We need a robot arm's elbow block, between lower arm and forearm. Elbow axis y (left), x forward, z up; roll axis along x at z 200.

- Elbow reducer: flange Ø325 on y −175, body Ø275, 16 M12 on Ø300.
- Elbow motor on y +100: pilot Ø130, four M10 on Ø215. Its 281 mm gear shaft needs a 45×75×16 bearing at y −99 to −115.
- Roll reducer, from behind: flange Ø190 on x −146, body Ø158, ten M8 on Ø174.
- Motor cup on x −195: pilot Ø220, eight M8 on Ø244, 40° apart, none on top.
- Forearm: bearing 130×180×24 at x 196, seal 150×190×15 at x 229.
- Dampers strike at y −187: x 76, z 213 (forward); x 226, z −2 (up, leaning 18.5° forward).
- M8 pairs: x 70, y ±30, z 346; x 20, y 5 and 55, z −140.

Separate oil rooms. Peaks: 12.3 kNm elbow, 2 kNm roll. 40 yearly.

Two crossed drives must keep their places under 12.3 kNm, so one ductile-iron casting holds all their seats. The crossing rooms need cores anyway; I build the whole mould from printed sand cores, which spares draft and core boxes at this volume.

- The shell is 11 mm thick. Between the elbow's gear room (radius about 116) and the hollow round the roll shaft, cast down to radius 127 about the elbow axis, there is also about 11 mm of iron, which holds the elbow's oil.
- The long gear shaft is steadied in a Ø98 hub on four cast spokes, 14 mm wide. A circlip keeps its bearing in place.
- The nose opens in steps, Ø180, 190 and 198, so bearing and seal both go in from the front.
- Raised pads meet the dampers. At 12.3 kNm a damper presses with 57 kN (lever 215 mm). On the 11 mm flank alone, 57 mm out, the forward pad would bear about 310 MPa in its 36×48 mm root, where ductile iron yields at 250 to 320, and the thinner flank would give way first. The other pad would join the drum's stop block only by a strip about 10 mm wide. So solid iron fills the corner between both pads, from the drum's rim (radius 180) out to radius 240, and from the flank to y −208. Its worst section, 56×78 mm and 18 mm from the damper's line, bends at about 25 MPa. With the drum's wall it makes a lump about 75 mm thick, so a chill goes into the mould there, against shrinkage pores near the reducer's threads.
- Each room's oil plugs bear on machined seats.
- Three lugs at the back screw the casting to the machine's plate while it is milled.

CAD program (build123d, mm):

```python
"""Elbow housing."""

import math
from collections import namedtuple
from functools import cache
from types import SimpleNamespace as Sizes
from build123d import *

LOWER_ARM = 1280
ELBOW_OFFSET = 200
LIMITS = {1: (-170, 170), 2: (-65, 85), 3: (-180, 70), 4: (-300, 300), 5: (-130, 130), 6: (-360, 360)}
STOCK = 3  # on cast faces that are machined
LEAD = 0.5  # lead-in chamfer
SNUG = 0.02
PITCH = {3: 0.5, 4: 0.7, 5: 0.8, 6: 1, 8: 1.25, 10: 1.5, 12: 1.75, 14: 2, 16: 2, 20: 2.5, 24: 3}
FIXTURE_HOLE = 8.5  # a casting is screwed to the machine's plate through these
REAM = 0.5  # a reamed hole is drilled so much under
PLUG_L = 12  # thread of the M10 oil plugs
ORING_LEAD = 20
DRILL_POINT = 0.3  # length of a 118 degree point, in diameters
Bore = namedtuple("Bore", "plane d height fit seal", defaults=[False, None])  # plane: its floor; seal: the O-ring that enters it
FaceGroove = namedtuple("FaceGroove", "plane bore d height")  # plane: its floor
Undercut = namedtuple("Undercut", "plane bore d height")  # a circlip's groove; plane: its lower flank
Pocket = namedtuple("Pocket", "plane w h height radius", defaults=[12])  # plane: its floor
Holes = namedtuple("Holes", "plane at d depth kind")  # plane: their mouth; kind: drill, flat, tap, tap through, ream, pin (reamed to its end)
ORing = namedtuple("ORing", "d cord z backed", defaults=[0])  # in a groove of a spigot of diameter d; backed: the side of its back-up ring along z, away from the pressure
CUT = Mode.SUBTRACT
CENTRE = [(0, 0)]


def level(z, x=0, y=0, out=1, turn=0):
    return Plane((x, y, z), (math.cos(math.radians(turn)), math.sin(math.radians(turn)), 0), (0, 0, out))


def side(y, x=0, z=0, out=-1):
    return Plane((x, y, z), (1, 0, 0), (0, out, 0))


def front(x, y=0, z=0, out=1):
    return Plane((x, y, z), (0, 1, 0), (out, 0, 0))


def polar(r, angle):
    return r * math.cos(math.radians(angle)), r * math.sin(math.radians(angle))


def radial(plane, r, angle=0):
    """The face of a round of radius r about the plane's normal."""
    return Plane(plane.location * Rot(0, 0, angle) * front(r).location)


def ring(d, count, start=0):
    return [polar(d / 2, start + 360 * k / count) for k in range(count)]


def grid(xs, ys):
    return [(x, y) for x in xs for y in ys]


def both(size):
    return -size, size


def tapped(plane, at, size, depth, through=False):
    return Holes(plane, at, size, depth, "tap through" if through else "tap")


def plug_seat(seat, d):
    """The flat on which a plug's sealing ring bears."""
    return Holes(seat.offset(STOCK + 1), CENTRE, d, STOCK + 1, "flat")


def oil_port(seat, depth):
    """The thread of an M10 plug, and the way on to the oil room."""
    return [tapped(seat, CENTRE, 10, PLUG_L + 1), Holes(seat, CENTRE, OIL_WAY, depth, "drill")]


def gauge_seat(plane):
    """Each axis has one on both its links; a gauge with two pins enters both at the axis's zero"""
    return Holes(plane.offset(1), CENTRE, 6, 7, "pin")


def flare(seal):
    """How much wider, a side."""
    return round(seal.cord * math.tan(math.radians(ORING_LEAD)), 2)


def circlip_groove(plane, bore, t):
    """DIN 472."""
    return Undercut(plane, bore, bore + 3, t + 0.15)


def tap_drill(size):
    return {8: 6.8, 12: 10.2}.get(size, size - PITCH[size])


def core_d(holes):
    return tap_drill(holes.d) if holes.kind.startswith("tap") else round(holes.d - REAM * (holes.kind in ("ream", "pin")), 2)


def drilled_depth(holes):
    return holes.depth + {"tap": 3 * PITCH.get(holes.d, 0), "ream": 2}.get(holes.kind, 0)


LARGE = Sizes(
    name="Large", square=190, corner=36, flange=24, pilot=130, bolt=10, bolt_circle=215, flats=180, diagonal=192,
    stator=(96, 160, 138), shrink=0.22, bore_end=179, wall_end=201, end=305, room=156, lid=55, lid_bevel=22, lid_seat=17, screw=6, screw_circle=181,
    shaft=28, shaft_length=70, key=(8, 7, 26), rotor_seat=42, front=(35, 72, 17), rear=(25, 52, 15), seal=(35, 50, 7),
    brake=(20, 122, 50), brake_key=(6, 6, 16), brake_circle=106, brake_screw=6, lead_r=70,
    power=Sizes(at=(-18, 236), d=24, barrel=22, plug="M23 6"), signal=Sizes(at=(26, 218), d=16, barrel=14, plug="M12 8"), pins=(1, 2, 6, 3, 4, 5),
    torque=32, amps=15, brake_amps=1, wire="AWG14", brake_wire="AWG20", grams=Sizes(stator=11500, rotor=5200, brake=3300),
)
SMALL = Sizes(
    name="Small", square=110, corner=8, flange=16, pilot=70, bolt=8, bolt_circle=130, flats=110, diagonal=113,
    stator=(56, 94, 66), shrink=0.14, bore_end=97, wall_end=111, end=172, room=94, lid=14, lid_bevel=4, lid_seat=7, screw=4, screw_circle=107,
    shaft=16, shaft_length=35, key=(5, 5, 15), rotor_seat=25, front=(20, 42, 12), rear=(15, 32, 9), seal=(20, 30, 5),
    brake=(14, 68, 30), brake_key=(5, 5, 15), brake_circle=59, brake_screw=4, lead_r=41,
    power=Sizes(at=(-6, 132), d=24, barrel=0, plug="Mini-Fit 2x4"), signal=Sizes(at=(15, 120), d=16, barrel=0, plug="Micro-Fit 2x4"), pins=(1, 5, 2, 3, 4, 8),
    torque=7, amps=4.8, brake_amps=0.5, wire="AWG20", brake_wire="AWG22", grams=Sizes(stator=1900, rotor=850, brake=600),
)
LARGE.oring, SMALL.oring = (ORing(m.pilot, 2, -3.8) for m in (LARGE, SMALL))
LARGE.face_seal = (164, 2)  # between flange and housing, inside the screws
R1 = Sizes(flange=500, t=30, circle=470, bolts=16, bolt=12, body=440, back=45, top=55, carrier=390, face=73, input=110, hollow=86, pin=([(170, 0)], 12), peak=17500,
           out=[polar(170, a) for a in (65, 35, 50, 172, 184, *range(214, 311, 12))], out_bolt=16, through=False, ratio=51, grams=(36000, 62000, 8000))
R2 = Sizes(flange=426, t=28, circle=400, bolts=24, bolt=12, body=370, back=50, top=55, carrier=330, face=68, input=46, hollow=0, pin=([(140, 0)], 12), peak=17500,
           out=ring(280, 18, 10), out_bolt=16, through=False, ratio=245, grams=(25000, 57000, 1000))
R3 = Sizes(flange=325, t=25, circle=300, bolts=16, bolt=12, body=275, back=45, top=50, carrier=240, face=63, input=45, hollow=0, pin=([(-100, 0)], 10), peak=12250,
           out=ring(200, 15), out_bolt=12, through=False, ratio=221, grams=(18000, 36000, 3000))
R4 = Sizes(flange=190, t=18, circle=174, bolts=10, bolt=8, body=158, back=8, top=52, carrier=135, face=60, input=50, hollow=34, pin=([(52, 0)], 8), peak=1960,
           out=ring(104, 10, 18), out_bolt=10, through=True, ratio=141, grams=(3900, 6200, 1200))
R5 = Sizes(flange=190, t=18, circle=174, bolts=10, bolt=8, body=158, back=8, top=52, carrier=135, face=60, input=30, hollow=0, pin=([(52, 0)], 8), peak=1960,
           out=ring(104, 10, 18), out_bolt=10, through=True, ratio=141, grams=(3900, 6900, 400))
R6 = Sizes(flange=160, t=15, circle=144, bolts=12, bolt=6, body=116, back=12, top=30, carrier=96, face=38, input=28, hollow=0, pin=([(42, 0)], 6), peak=1030,
           out=ring(64, 12), out_bolt=8, through=False, ratio=105, grams=(2200, 2600, 150))
for reducer in (R1, R2, R3, R4, R5):
    reducer.holes = ring(reducer.circle, reducer.bolts, 180 / reducer.bolts)
R6.holes = [polar(R6.circle / 2, a + b) for a in range(0, 360, 90) for b in (-16, 0, 16)]
for reducer, z in ((R1, -31), (R2, -20), (R3, -20), (R4, 32), (R5, 32), (R6, -6)):
    reducer.oring = ORing(reducer.body, 3, z)
R1.tube_seal, R4.tube_seal = (80, 100, 10), (32, 42, 7)  # in the centre gear, round the cable tube
R1.face_seal, R1.upper_oring, R1.port_z = (379, 2), ORing(R1.body, 3, -7), -19  # its oil leaves between the case's two O-rings
R1.gear_z, R4.gear_z = 42, -30  # where the centre gear's teeth start
R4.recess = (86, 9)  # centres the roll shaft
R4.face_seal = R5.face_seal = (118, 2)  # round the screws, whose holes run through from the oil side
OIL_WAY = 6
DAMPER = (44, 30)
OVERRUN = 1.5
STOPS = {n: (LIMITS[n][0] - OVERRUN, LIMITS[n][1] + OVERRUN) for n in (2, 3)}
LUG3, LUG3_Y, LUG3_R = 40, -187, 215
DAMPER3_SEATS = [front(s * LUG3, LUG3_Y, LOWER_ARM - LUG3_R, out=s) for s in both(1)]
ELBOW_PADS = [Plane(Rot(0, -angle, 0) * Pos(0, 0, -LOWER_ARM) * seat.offset(DAMPER[1]).location) for angle, seat in zip(STOPS[3], DAMPER3_SEATS)]
R3_Y, MOTOR3_Y = -175, 100
HOUSING_BACK, HOUSING_FRONT, HOUSING_WALL, SEAL_X = -195, 257, 11, 229
HOUSING_ROWS = [(HOUSING_BACK - STOCK, 300, 50, 350, 146), (-130, 290, 35, 346, 110), (0, 270, 20, 338, 80), (120, 256, 35, 328, 80), (200, 240, 72, 320, 105), (HOUSING_FRONT + STOCK, 228, 86, 314, 111)]
DRUM_SECTION = [(0, -MOTOR3_Y - STOCK), (126, -MOTOR3_Y - STOCK), (128, 85), (168, 118), (180, 135), (180, 205), (176, 212), (170, 212), (168, STOCK - R3_Y), (0, STOCK - R3_Y)]
DRUM_ROOM = [(0, -MOTOR3_Y - 10), (32, -MOTOR3_Y - 10), (32, -72), (104, -72), (115, -60), (116, 95), (R3.body / 2 - STOCK, 120), (R3.body / 2 - STOCK, 190), (0, 190)]
R4_X, ROLL_BEARING, ROLL_SEAL, LIP_CONE, BEARING_FLOAT = -164, (130, 180, 24), (150, 190, 15), (143, 8), 1
ROLL_BEARING_X, SEAL_MOUTH = SEAL_X - LIP_CONE[1] - BEARING_FLOAT - ROLL_BEARING[2], SEAL_X + ROLL_SEAL[2] + 1
STEADY, STEADY_SEAT, STEADY_HUB, STEADY_DEPTH, SPOKE = (45, 75, 16), side(-99), 98, 23, (268, 14, 22)
STEADY_CIRCLIP = (STEADY[1], 2.5)
MOTOR3 = Plane((0, MOTOR3_Y, 0), (0, 0, 1), (0, 1, 0))
BACK_FACE = front(HOUSING_BACK, z=ELBOW_OFFSET, out=-1)
CUP_SCREWS = [polar(122, a) for a in range(-50, 231, 40)]
CUP_PILOT = 220
CUP_SEAL = ORing(CUP_PILOT, 2, -4.5)
ROLL_PORT_ANGLES = (55, -35)
ROLL_PORTS = [radial(front(HOUSING_BACK + 15.5, z=ELBOW_OFFSET), 162, angle) for angle in ROLL_PORT_ANGLES]  # the gear room is filled and drained here
ROLL_PORT_SEATS = [plug_seat(port, 24) for port in ROLL_PORTS]
TOP_PAD = level(346, 70)
PLATE_PAD = level(-140, 20, 30, out=-1)
HOUSING_PLUG = front(-138, 20, -10, out=-1)
HOUSING_FIXTURE = Holes(BACK_FACE.offset(-2), [polar(160, a) for a in (0, -90, -150)], FIXTURE_HOLE, 20, "drill")  # in three lugs
HOUSING_CUTS = [
    Bore(side(R3_Y), R3.flange + 6, STOCK + 1),
    Bore(side(R3_Y + R3.back + 3), R3.body, R3.back + 3, True, R3.oring),
    tapped(side(R3_Y), R3.holes, R3.bolt, 28),
    Bore(STEADY_SEAT, STEADY[1] - SNUG, STEADY_DEPTH, True),
    circlip_groove(STEADY_SEAT.offset(STEADY[2]), *STEADY_CIRCLIP),
    Pocket(MOTOR3, 198, 198, STOCK + 1),
    Bore(MOTOR3.offset(-8), LARGE.pilot, 8, True, LARGE.oring),
    tapped(MOTOR3, ring(LARGE.bolt_circle, 4, 45), LARGE.bolt, 19),
    Bore(BACK_FACE, 312, STOCK + 1),
    Bore(BACK_FACE.offset(-22), CUP_PILOT, 22, True, CUP_SEAL),
    Bore(front(R4_X + R4.t, z=ELBOW_OFFSET, out=-1), R4.flange + 4, R4_X + R4.t - HOUSING_BACK - 22),
    Bore(front(R4_X + R4.t + 28, z=ELBOW_OFFSET, out=-1), R4.body, 28, True, R4.oring),
    tapped(front(R4_X + R4.t, z=ELBOW_OFFSET, out=-1), R4.holes, R4.bolt, 15),
    tapped(BACK_FACE, CUP_SCREWS, 8, 18),
    plug_seat(HOUSING_PLUG, 32),
    *ROLL_PORT_SEATS,
    Bore(front(HOUSING_FRONT, z=ELBOW_OFFSET), 240, STOCK + 1),
    Bore(front(SEAL_MOUTH, z=ELBOW_OFFSET), 198, HOUSING_FRONT - SEAL_MOUTH),
    Bore(front(SEAL_X, z=ELBOW_OFFSET), ROLL_SEAL[1], SEAL_MOUTH - SEAL_X, True),
    Bore(front(ROLL_BEARING_X, z=ELBOW_OFFSET), ROLL_BEARING[1] - SNUG, SEAL_X - ROLL_BEARING_X, True),
]
HOUSING_HOLES = [
    tapped(TOP_PAD, grid([0], both(30)), 8, 13),
    tapped(PLATE_PAD, grid([0], both(25)), 8, 15),
    tapped(HOUSING_PLUG, CENTRE, 20, 26, True),
    *[holes for port in ROLL_PORTS for holes in oil_port(port, 54)],
    gauge_seat(radial(side(R3_Y + 25), 180, 180)),
    gauge_seat(radial(front(HOUSING_FRONT - 7, z=ELBOW_OFFSET), 116, 18)),
]


def disc(plane, d, depth, mode=Mode.ADD, at=CENTRE):
    with BuildSketch(plane) as sketch:
        with Locations(*at):
            Circle(d / 2)
    extrude(sketch.sketch, depth, dir=plane.z_dir, mode=mode)


def block(plane, w, h, depth, radius=0, taper=0, mode=Mode.ADD):
    with BuildSketch(plane) as sketch:
        RectangleRounded(w, h, radius) if radius else Rectangle(w, h)
    extrude(sketch.sketch, depth, dir=plane.z_dir, taper=taper, mode=mode)


def prism(plane, corners, depth, radius=0, mode=Mode.ADD):
    with BuildSketch(plane) as sketch:
        Polygon(*corners, align=None)
        if radius:
            fillet(sketch.vertices(), radius)
    extrude(sketch.sketch, depth, dir=plane.z_dir, mode=mode)


def spun(corners, plane=Plane.XY, radius=0, mode=Mode.ADD, beyond=1):
    """A section of (r, z) corners, revolved about the plane's normal; those beyond an r are rounded."""
    with BuildSketch(Plane(plane.origin, plane.x_dir, -plane.y_dir)) as sketch:
        Polygon(*corners, align=None)
        if radius:
            fillet([v for v in sketch.vertices() if v.X > beyond], radius)
    revolve(sketch.sketch, Axis(plane.origin, plane.z_dir), mode=mode)


def lofted(sections, ruled=False, mode=Mode.ADD):
    """A body through rounded rectangles, each (plane, width, height, corner radius)."""
    faces = []
    for plane, w, h, radius in sections:
        with BuildSketch(plane) as sketch:
            RectangleRounded(w, h, radius)
        faces.append(sketch.sketch.face())
    loft(faces, ruled=ruled, mode=mode)


def cutter(cut):
    """The room that one bore, pocket or hole takes, about its own plane."""
    with BuildPart() as room:
        if isinstance(cut, Pocket):
            block(Plane.XY, cut.w, cut.h, cut.height, cut.radius)
        elif isinstance(cut, Bore):
            r, top, (wide, deep) = cut.d / 2, cut.height, (flare(cut.seal), cut.seal.cord) if cut.seal else (LEAD, LEAD)
            spun([(0, 0), (r, 0), *([(r, top - deep), (r + wide, top)] if cut.fit else [(r, top)]), (0, top)])
        elif isinstance(cut, FaceGroove):
            add(sleeve(cut.bore, cut.d, cut.height))
        elif isinstance(cut, Undercut):
            disc(Plane.XY, cut.d, cut.height)
        else:
            r, end = cut.d / 2, -drilled_depth(cut)
            core = r if cut.kind == "tap through" else core_d(cut) / 2
            point = 0 if cut.kind in ("flat", "tap through") else 2 * core * DRILL_POINT
            spun(list(dict.fromkeys([(0, 0), (r, 0), (r, -cut.depth), (core, -cut.depth), (core, end), (0, end - point)])))
    return room.part.solid()


def machine(cuts):
    rooms = [room.moved(cut.plane.location * Pos(x, y)) for cut in cuts for room in [cutter(cut)] for x, y in (cut.at if isinstance(cut, Holes) else CENTRE)]
    if rooms:
        add(rooms, mode=CUT)


def sleeve(bore, outside, length):
    with BuildPart() as part:
        disc(Plane.XY, outside, length)
        disc(Plane.XY, bore, length, CUT)
    return part.part


def housing_sections(rows, inset=0):
    return [(front(x, z=(low + high) / 2), w - 2 * inset, high - low - 2 * inset, r - inset) for x, w, low, high, r in rows]


@cache
def housing_casting():
    with BuildPart() as room:
        lofted(housing_sections(HOUSING_ROWS, HOUSING_WALL))
        block(front(R4_X + 2, z=ELBOW_OFFSET), 400, 400, ROLL_BEARING_X - 14 - R4_X, mode=Mode.INTERSECT)
        disc(front(R4_X, z=ELBOW_OFFSET), R4.flange + 26, R4.t + 27, CUT)
        spun([(0, -200), (150, -200), (150, -80), (127, -60), (127, 80), (168, 112), (168, 200), (0, 200)], side(0), mode=CUT)
        spun([(0, HOUSING_BACK - 10), (R4.flange / 2 - 1, HOUSING_BACK - 10), (R4.flange / 2 - 1, R4_X + R4.t - STOCK), (R4.body / 2 - STOCK, R4_X + R4.t - STOCK), (R4.body / 2 - STOCK, R4_X + R4.t + 27),
              (R4.body / 2 + 3, R4_X + R4.t + 27), (R4.body / 2 + 3, -100), (68, -90), (68, 150), (84, 180), (84, HOUSING_FRONT + 10), (0, HOUSING_FRONT + 10)], front(0, z=ELBOW_OFFSET))
    with BuildPart() as housing:
        spun(DRUM_SECTION, side(0), 2)
        prism(side(-70), [(100, -20), (222, 22), (228, 135), (110, 175), (40, 150)], 80, 10)  # stop block
        prism(side(-110), [polar(240, a) for a in (0, 24, 47, 70)] + [polar(176, a) for a in (63, 44, 26, 7)], 98)  # backs both damper pads; it ends within the drum's rim, clear of the reducer
        prism(side(-60), [(140, 14), (208, 34), (211, 92), (140, 80)], 74, 10, CUT)  # its recess ends at the housing's wall
        lofted(housing_sections(HOUSING_ROWS))
        for pad in ELBOW_PADS:
            block(Plane(pad.location * Pos(33, 0)), 112, 48, 36, 6)
        for port in ROLL_PORTS:
            disc(port.offset(2), 22, -18)
        block(TOP_PAD, 50, 110, -24, 8)
        block(PLATE_PAD, 44, 90, -22, 8)
        disc(HOUSING_PLUG.offset(2), 40, -20)
        disc(HOUSING_FIXTURE.plane, 40, -18, at=[(0.94 * x, 0.94 * y) for x, y in HOUSING_FIXTURE.at])
        add(room.part, mode=CUT)
        spun(DRUM_ROOM, side(0), mode=CUT)
        foot = STEADY_SEAT.offset(-5)
        for angle in both(45):
            block(Plane(foot.location * Rot(0, 0, angle)), *SPOKE)
        disc(foot, STEADY_HUB, STEADY_DEPTH + 5)
        disc(foot, STEADY[1] - 2 * STOCK, STEADY_DEPTH + 5, CUT)
        block(MOTOR3.offset(STOCK), 204, 204, 60, 15, mode=CUT)
    return housing.part


with BuildPart() as housing:
    add(housing_casting())
    machine([HOUSING_FIXTURE, *HOUSING_CUTS, *HOUSING_HOLES])

result = housing.part
```
